Turning a pipette's button sets the volume, and pressing it drives the piston; this part passes on both. On the plunger axis, z 0 lies 0.5 mm below the adjustment nut at the top of the range.

- Nut: 7 x 1.5 mm thread, z 0.5 to 17. The part must screw 13.5 mm down through it, and stop against its underside 0.5 mm above the range.
- Counter ring: hexagonal hole, 8.1 mm across flats, z -21.5 to -18.7. It must stay keyed while the part slides 18 mm down.
- Fixed tube: 9.5 mm bore below z -26.
- Piston: flat top at z -34 with a 5.3 mm bore.
- Button stem: starts at z 31; 5.2 mm socket with flats 4.4 mm apart from z 33 to its floor at z 40.5. An M2.5 x 8 screw comes through that 2.5 mm floor.

Loads are 8.5 N along the axis and 80 N mm. Keep it light. 100,000 a year.

Hexagon bar, 8 mm across flats, fits the counter ring as bought, and its 9.2 mm corners clear the 9.5 mm tube. In aluminium 6061-T6 the part's 3.2 cm³ weighs about 9 g; stainless steel would bring about 26 g.

The hexagon runs from z 0 down to the piston at z -34. With the plunger fully down, the ring still grips it 0.7 mm below the shoulder. That shoulder is also the stop against the nut.

The thread ends at z 30.5. A relief 5 mm across and 3 mm wide lets the tool run out before the shoulder. Above the thread a 5 mm stud carries two milled flats, 4.2 mm apart, and an M2.5 hole tapped 6.5 mm deep. The stud is thinner than the thread's root, so the nut passes over it. Stud, thread and shoulder are turned in one chucking to run true, and a 5 mm pilot centres the piston. The part is anodised.

CAD program (FreeCAD, mm):

```python
"""Spindle."""

import math

import FreeCAD as App
import Part
from FreeCAD import Vector

PLAY = 0.2
PITCH = 1.5
TURNS = 9
OVERRUN = 0.5
STUD_FLATS = 4.2
FLATS_L = 8
SPINDLE_HEX, HEX_L, SCREW_D, STUD_D, STUD_L, PILOT_D, PILOT_L = 8, 34, 7, 5, 10, 5, 5
FIXING_D = 2.5
FIXING_PITCH = 0.45
TAPPED_L = 6.5
DRILLED_L = 8
SCREW_RELIEF = (5, 3)  # diameter and width
END_CHAMFER, SCREW_CHAMFER = 0.6, 0.4
NUT_H = 16.5
SCREW_L = OVERRUN + NUT_H + TURNS * PITCH


def revolved(*points):
    """A round body about Z from its (radius, height) corners."""
    corners = [Vector(r, 0, z) for r, z in points]
    profile = Part.Face(Part.makePolygon(corners + corners[:1]))
    return profile.revolve(Vector(0, 0, 0), Vector(0, 0, 1), 360)


def hexagon(across_flats):
    radius = across_flats / 2 / math.cos(math.pi / 6)
    corners = [Vector(radius * math.cos(i * math.pi / 3), radius * math.sin(i * math.pi / 3), 0) for i in range(6)]
    return Part.Face(Part.makePolygon(corners + corners[:1]))


(neck, neck_l), top = SCREW_RELIEF, SCREW_L + STUD_L
spindle = hexagon(SPINDLE_HEX).extrude(Vector(0, 0, -HEX_L))
lead_in = SPINDLE_HEX / 2 - PLAY
spindle = spindle.common(Part.makeCone(lead_in, lead_in + HEX_L, HEX_L, Vector(0, 0, -HEX_L)))  # lead-in

# Relief, lead screw and stud
screw = revolved(
    (0, 0),
    (neck / 2, 0),
    (neck / 2, neck_l),
    (SCREW_D / 2, neck_l),
    (SCREW_D / 2, SCREW_L - SCREW_CHAMFER),
    (SCREW_D / 2 - SCREW_CHAMFER, SCREW_L),
    (STUD_D / 2, SCREW_L),
    (STUD_D / 2, top - END_CHAMFER),
    (STUD_D / 2 - END_CHAMFER, top),
    (0, top),
)
pilot = revolved(
    (0, -HEX_L - PILOT_L),
    (PILOT_D / 2 - END_CHAMFER, -HEX_L - PILOT_L),
    (PILOT_D / 2, -HEX_L - PILOT_L + END_CHAMFER),
    (PILOT_D / 2, -HEX_L),
    (0, -HEX_L),
)
spindle = spindle.multiFuse([screw, pilot]).removeSplitter()

# two flats key the stem
for y in (STUD_FLATS / 2, -STUD_D):
    spindle = spindle.cut(Part.makeBox(2 * STUD_D, STUD_D - STUD_FLATS / 2, FLATS_L, Vector(-STUD_D, y, top - FLATS_L)))

spindle = spindle.cut(Part.makeCylinder((FIXING_D - FIXING_PITCH) / 2, DRILLED_L, Vector(0, 0, top - DRILLED_L)))
spindle = spindle.cut(Part.makeCylinder(FIXING_D / 2, TAPPED_L, Vector(0, 0, top - TAPPED_L)))

result = spindle.removeSplitter()
Part.show(result)
```
